A drive wheel sticks up through the robot's base plate and throws disinfectant off its tread towards the battery. Design the guard that catches it; 300 a year, two per robot.

Take the plate's top face, below the axle, in the tyre's middle plane, as datum. The tyre is 160 mm in diameter and 45 mm wide, with shoulders rounded to 9 mm radius. Its axle is 25 mm up and rises another 10 mm on its spring, moving about 1 mm forward. The slot in the plate is 168 mm long and 54 mm wide. M4 threads wait 99 mm ahead of and behind the axle.

Overhead, a floor leaves 131 mm. Ahead, a sensor on the plate begins 109 mm from the axle. The suspension arm comes within 26 mm of the middle plane on the inner side. Its pivot bracket, 85 to 135 mm ahead of the axle and 31 mm tall on this side, comes within 22.6 mm. The end of its 10 mm pivot pin, 110 mm ahead and 20.5 mm up, comes within 19 mm. On the outer side stands a round wall of 266 mm inside radius, centred 215 mm inboard. The guard carries nothing but spray and its own weight.

Nothing loads this part, so clearance and corrosion decide it. I use 1.5 mm aluminium 5052, laser cut and bent.

A rolled arch would follow the tyre more closely, but six straight bends on a press brake do the job: two feet, two upright legs, two 45° slopes and a flat top. The legs stand 172.5 mm apart inside, just outside the 168 mm slot. The top's underside is at 121 mm. With the wheel fully up, the tyre reaches 115 mm, which leaves 6 mm there and about 5 mm at the front slope, the tightest place.

The strip is 42 mm wide, so its inner edge stays 5 mm from the suspension arm and 1.6 mm from the pivot bracket, beside the front leg. Guard and bracket are both screwed to the plate, so 1.6 mm is enough. The pin's end passes 14 mm above the front foot. The strip is 3 mm narrower than the tyre, but it covers the 27 mm of flat tread between the rounded shoulders. Its sides stay open. The feet reach 107 mm from the axle, inside the round wall and just short of the sensor, and each takes one M4 screw.

The part in CadQuery (millimetres):

```python
"""Mudguard."""

import math
import cadquery as cq

CLEAR = {3: 3.4, 4: 4.5, 5: 5.5, 6: 6.6, 8: 9}
GUARD_T, GUARD_W, GUARD_SPAN, GUARD_FOOT, GUARD_KNEE, GUARD_H, GUARD_HOLES = 1.5, 42, 174, 20, 70, 122, 198
SIDES = (-1, 1)

# Half of the section, from the top to the foot; the sizes are to the middle of the sheet
half_t = GUARD_T / 2
mitre = half_t * math.tan(math.radians(22.5))
top_x = GUARD_SPAN / 2 + GUARD_KNEE - GUARD_H
upper = [
    (top_x + mitre, GUARD_H + half_t),
    (GUARD_SPAN / 2 + half_t, GUARD_KNEE + mitre),
    (GUARD_SPAN / 2 + half_t, GUARD_T),
    (GUARD_SPAN / 2 + GUARD_FOOT, GUARD_T),
]
lower = [
    (top_x - mitre, GUARD_H - half_t),
    (GUARD_SPAN / 2 - half_t, GUARD_KNEE - mitre),
    (GUARD_SPAN / 2 - half_t, 0),
    (GUARD_SPAN / 2 + GUARD_FOOT, 0),
]
section = [
    *((-x, z) for x, z in upper[::-1]),
    *upper,
    *lower[::-1],
    *((-x, z) for x, z in lower),
]

guard = cq.Workplane("XZ").polyline(section).close().extrude(GUARD_W / 2, both=True)

# Inside of the bends, then outside
bends = [
    (2 * GUARD_T, [lower[0], lower[1], upper[2]]),
    (3 * GUARD_T, [upper[0], upper[1], lower[2]]),
]
for radius, corners in bends:
    edges = [
        guard.edges(cq.selectors.NearestToPointSelector((side * x, 0, z))).val()
        for x, z in corners
        for side in SIDES
    ]
    guard = guard.newObject(edges).fillet(radius)

holes = cq.Workplane("XY").rarray(GUARD_HOLES, 1, 2, 1).circle(CLEAR[4] / 2).extrude(GUARD_T)

result = guard.cut(holes)
```
